At each end of a 4 mm roller shaft, a 1.5 mm round urethane belt brings the drive from a small motor that runs at 5,600 rpm with a pulley of 9 mm pitch diameter; the roller should turn at about 3,000 rpm. Measured outward from the outer face of the shaft's ball bearing, the belt runs at 12 mm, the bearing's housing stands out to 1.5 mm, and the shaft ends at 22 mm. The bearing's inner ring is 5.6 mm across and its fixed parts begin at 5.9 mm. The two pulleys must also keep the shaft from sliding endways, and each passes at most 22 mN·m. The shaft may have a flat 0.5 mm deep wherever the pulley needs it. Yearly need: 20.

5,600 / 3,000 × 9 gives a pitch diameter of about 16.8 mm; I take 16.5, for 3,050 rpm. The groove is 1.6 mm wide with a round bottom, in a rim 18 mm across, so the cord lies wholly inside it.

To locate the shaft, the pulley bears on the bearing with a nose. At 5.5 mm across, the nose touches only the turning inner ring. It is 2.5 mm long, so the wider hub behind it clears the housing by 1 mm.

The hub is 15 mm across to give an M2.5 set screw 5.5 mm of thread in plastic. A 6 mm screw on the shaft's flat then ends flush with the hub. On the flat, 22 mN·m asks for only some 29 N at the edge of the screw's tip, 0.75 mm off its middle.

Acetal is light and turns well. Nose, groove and bore come from one chucking, so the belt runs true.

The model, in FreeCAD:

```python
"""Roller pulley. Its nose, at z = 0, bears on the bearing's inner ring."""

import FreeCAD as App
import Part
from FreeCAD import Vector

EDGE = 0.3  # broken edges and lead-ins
POST_Y = 39
BEARING = (4, 9, 4)  # 684: bore, outside, width
BEARING_Y = POST_Y + 5
SHAFT_D = 4
BELT_Y = 60
BELT_D = 1.5
PULLEY_D, PULLEY_W, PULLEY_PITCH, PULLEY_HUB_D, PULLEY_HUB_L, PULLEY_NOSE_D = 18, 6, 16.5, 15, 6.5, 5.5
PULLEY_Y = BEARING_Y + BEARING[2]
PULLEY_NOSE = BELT_Y - PULLEY_W / 2 - PULLEY_HUB_L - PULLEY_Y
PULLEY_SCREW_Z = PULLEY_NOSE + PULLEY_HUB_L / 2
ROLLER_SCREW = (2.5, 6)
BELT_GROOVE = BELT_D + 0.1


def turned(points):
    """A solid of revolution about Z from (radius, z) points."""
    profile = Part.makePolygon([Vector(x, 0, z) for x, z in points + points[:1]])
    return Part.Face(profile).revolve(Vector(0, 0, 0), Vector(0, 0, 1), 360)


def set_screw_hole(z, d, reach=12):
    """The tapped hole of a set screw, from the axis along +Y."""
    return Part.makeCylinder(d / 2, reach, Vector(0, 0, z), Vector(0, 1, 0))


def belt_groove(pitch_d, outer_d, z):
    """A round-bottomed groove for the cord."""
    r = BELT_GROOVE / 2
    x = pitch_d / 2 + (BELT_GROOVE - BELT_D) / 2
    outside = outer_d / 2 + 1
    top, bottom = Vector(x, 0, z + r), Vector(x, 0, z - r)
    arc = Part.Arc(top, Vector(x - r, 0, z), bottom).toShape()
    sides = Part.makePolygon([bottom, Vector(outside, 0, z - r), Vector(outside, 0, z + r), top])
    profile = Part.Wire([arc] + sides.Edges)
    return Part.Face(profile).revolve(Vector(0, 0, 0), Vector(0, 0, 1), 360)


r, nose, hub, rim = SHAFT_D / 2, PULLEY_NOSE_D / 2, PULLEY_HUB_D / 2, PULLEY_D / 2
disc = PULLEY_NOSE + PULLEY_HUB_L
pulley = turned([(r + EDGE, 0), (nose, 0), (nose, PULLEY_NOSE), (hub, PULLEY_NOSE), (hub, disc), (rim, disc), (rim, disc + PULLEY_W), (r, disc + PULLEY_W), (r, EDGE)])
pulley = pulley.cut(belt_groove(PULLEY_PITCH, PULLEY_D, BELT_Y - PULLEY_Y))
pulley = pulley.cut(set_screw_hole(PULLEY_SCREW_Z, ROLLER_SCREW[0]))

result = pulley
Part.show(result)
```
